Two thrust bearings sit on the journal of a ball screw and must be clamped there for life. Distances are outwards from the bearings' outer face.

- Journal: M10 x 1 thread from 1 to 8.5 mm; beyond that the shaft is 8 mm.
- Inner ring: 10 to 15.1 mm diameter. Only this ring may be touched.
- Around it stands a fixed ring with a 22.4 mm bore, 8 mm long, fitted afterwards.
- From below, a threaded hole with a 3.3 mm core points at the shaft 5 mm out. A brass-tipped M3 x 4 screw can be passed through it to stop the piece turning.
- The tightening tool comes along the shaft.
- Pull: up to 3.4 kN if the axis jams; 3000 rpm.
- 1000 wanted each year.

This is a small round nut in 11SMnPb30, turned so that its M10 x 1 thread and bearing face come from one chucking. If they were not square, the nut would bend the shaft as it tightened.

The body is 18 mm across, which leaves 2.2 mm to the fixed ring. That diameter would overlap the seal, so a nose 13.5 mm across and 1 mm long does the pressing. Its 65 mm² carries 3.4 kN at 53 MPa. The nut is 8 mm long, level with the ring round it.

The tool comes along the shaft, so two 2 mm holes, 3 deep and 14 mm apart, take a pin spanner that passes over it. A cross hole for the M3 locking screw lies 5 mm from the nose, in line with the way from below. The wall there is 4 mm, as long as the screw, so nothing stands out to strike the ring.

The model, in CadQuery:

```python
"""Lock nut. M10 x 1; its nose, on z = 0, bears on the inner ring alone."""

import cadquery as cq

LEAD_IN = 0.5
HOUSING_L = 48
PILOT_H = 3
RECESS_DEPTH = 4
FIXED_BORE = 10
FIXED_X = -39  # outer face of the bearing pair
LOCK_X = -44  # set screws of lock nut and retaining ring
FACE_X = -HOUSING_L - PILOT_H
RING_X = FACE_X + RECESS_DEPTH
COLLAR_D = 13.5
LOCK_NUT_D, LOCK_NUT_NOSE = 18, 1
SPANNER_D, SPANNER_DEPTH, SPANNER_CIRCLE = 2, 3, 14  # pin holes of the lock nut
LOCK_NUT_L = FIXED_X - RING_X

nut = (
    cq.Workplane("XY", origin=(0, 0, LOCK_NUT_NOSE))
    .circle(LOCK_NUT_D / 2)
    .extrude(LOCK_NUT_L - LOCK_NUT_NOSE)
    .edges("%CIRCLE")
    .chamfer(LEAD_IN)
)
nut = nut.union(cq.Workplane("XY").circle(COLLAR_D / 2).extrude(LOCK_NUT_NOSE))
nut = (
    nut.faces(">Z")
    .workplane(origin=(0, 0, 0))
    .hole(FIXED_BORE)
    .faces(">Z")
    .workplane(origin=(0, 0, 0))
    .pushPoints([(0, -SPANNER_CIRCLE / 2), (0, SPANNER_CIRCLE / 2)])
    .hole(SPANNER_D, SPANNER_DEPTH)
)
set_screw = (
    cq.Workplane("YZ", origin=(-LOCK_NUT_D / 2, 0, FIXED_X - LOCK_X))
    .circle(3 / 2)
    .extrude(LOCK_NUT_D / 2)
)

result = nut.cut(set_screw)
```
